Needed: 3,000 a year of a seat that keeps a strapped 3.5 kg battery from sliding on a quadcopter's upper plate.

- The plate is flat and 26 mm wide where the seat goes.
- Button screw heads, 5.7 mm across and 1.65 mm high, stand on the plate at (±34.6, ±9.3) mm from the seat's centre. The battery must not rest on them.
- At full thrust the battery presses with 112 N.
- The seat has to stay on the plate when the battery is off.
- It sees rain, dust and sun.

Grip and a soft bearing call for rubber. The heads are 1.65 mm high, so a 3 mm sheet holds the battery 1.35 mm above them.

Between the heads there is 69.2 − 5.7 = 63.5 mm. A length of 60 mm leaves 1.75 mm at each end, and a width of 25 mm leaves half a millimetre of plate on either side. Over that area 112 N is only 0.075 MPa, so the rubber hardly squashes.

A plain rectangle with 0.5 mm corners is cut from adhesive-backed strip on a steel-rule die. The backing holds it on the plate, so it needs no holes or screws.

CAD program (build123d, mm):

```python
"""Battery pad."""

from build123d import *

PAD_L, PAD_W, PAD_R = 60, 25, 0.5
PAD_T = 3

with BuildPart() as pad:
    with BuildSketch():
        RectangleRounded(PAD_L, PAD_W, PAD_R)
    extrude(amount=PAD_T)

result = pad.part
```
